- Pivot of a lever that presses a breaker's contacts together.
- The lever's hub is 89 mm long with a 16 mm reamed bore. It rocks 8.9° each way, 10,000 times.
- Each end rests in a blind pocket of a moulded plastic case. The pocket mouths face each other 90 mm apart. Each pocket is 8 mm deep, 16.2 mm across at the mouth and 16.03 mm at the bottom.
- The lever loads it with 1,660 N along the contacts and 1,040 N at right angles.
- Outdoor air, filtered but not dried, so dew can form. No access after assembly.
- 4,500 a year.

The two forces add up to about 1,960 N. The case closes over both ends, so the pin needs no groove, head or clip. It is a plain length of bar, faced and chamfered at each end.

Its diameter is 15.95 mm. That runs with 0.05 mm play in the hub and still enters the narrow bottom of the pockets. At 105.4 mm long it leaves 0.3 mm at each end, so the case halves close on each other and not on the pin.

Each end bears on about 7 mm of pocket, which puts some 9 MPa on the plastic. If the whole load stood in the middle of the span, bending would reach about 120 MPa. Heat-treated 42CrMo4 carries that with a wide margin for the blow of closing, and gives the rocking hub a hard surface.

Dew would rust this steel, and the rust could bind the hub. Pin and bore are therefore coated with a water-resistant grease when they are put together.

The part in build123d (millimetres):

```python
"""Bell pin."""

from build123d import *

PLATE_W = 90


def outline(points, plane=Plane.XY):
    """A closed outline through (u, v) or (u, v, corner radius)."""
    with BuildSketch(plane) as sketch:
        with BuildLine():
            Polyline(*[p[:2] for p in points], close=True)
        make_face()
        for u, v, radius in (p for p in points if len(p) == 3):
            fillet(sketch.vertices().sort_by_distance((u, v, 0))[0], radius)
    return sketch.sketch


def steps(z, *lengths):
    """The half section of a shaft that starts at z, from (diameter, z at which it ends), with both ends chamfered."""
    points, edge = [(0, z)], 0.5
    for d, end, *radius in lengths:
        points += [(d / 2, z, *radius), (d / 2, end, *radius)]
        z = end
    (r0, z0), (r1, z1) = points[1], points[-1]
    return outline([points[0], (r0 - edge, z0), (r0, z0 + edge), *points[2:-1], (r1, z1 - edge), (r1 - edge, z1), (0, z1)], Plane.XZ)


with BuildPart() as pin:
    revolve(steps(-PLATE_W / 2 - 7.7, (15.95, PLATE_W / 2 + 7.7)), Axis.Z)

result = pin.part
```
